An explosion-protected lamp must show its certificate, ratings and serial number for its whole life, readable from below after years of hosing and wiping. The marking goes on a flat on the lamp's painted end casting, 45.1 mm wide and 40 mm long, where no screw may pierce the wall. It carries no load, sees -20 °C to about 66 °C, and 5,000 are needed a year, each with its own number.

Paper or film labels would wear under the hose, so the marking is laser-cut into metal. Anodised 5052 aluminium doesn't rust, and marks with good contrast.

The plate is 45 × 33 mm, using nearly the full width of the flat for legible text and leaving 7 mm spare along its length. It has no holes, because it is bonded on and the wall behind must stay whole.

Bonded over paint with ordinary adhesive alone, though, the plate is insulated metal that a cloth can charge, and that is a spark hazard. Over 0.2 mm of paint and adhesive (relative permittivity 3) its 1,485 mm² make about 200 pF, which at 2 kV holds 0.4 mJ; propane in air lights at about 0.25 mJ, hydrogen at 0.02 mJ. So the laser also clears a 10 mm spot of anodising at the middle of the plate's back, and electrically conductive adhesive joins it there to bare metal on the flat, to give less than 1 GΩ from plate to casting. Ordinary adhesive all round, at least 11.5 mm wide, seals the spot. The casting's designer is asked to keep a matching 10 mm spot free of paint, centred on the flat's width and 21 mm from the casting's open edge, only on the casting that carries the plate.

At 0.5 mm thick it is stiff enough to stay flat on the adhesive, and can be blanked from strip in one stroke. Corners are rounded by 1 mm, so they don't catch a cloth and start to peel.

CAD program (CadQuery, mm):

```python
"""Rating plate."""

import cadquery as cq

LABEL_SIZE, LABEL_CORNER = (45, 33, 0.5), 1

# The middle 10 mm of the back (z = 0) is cleared of anodising, for a conductive joint to the casting
result = (
    cq.Workplane("XY")
    .box(*LABEL_SIZE, centered=(True, True, False))
    .edges("|Z")
    .fillet(LABEL_CORNER)
)
```
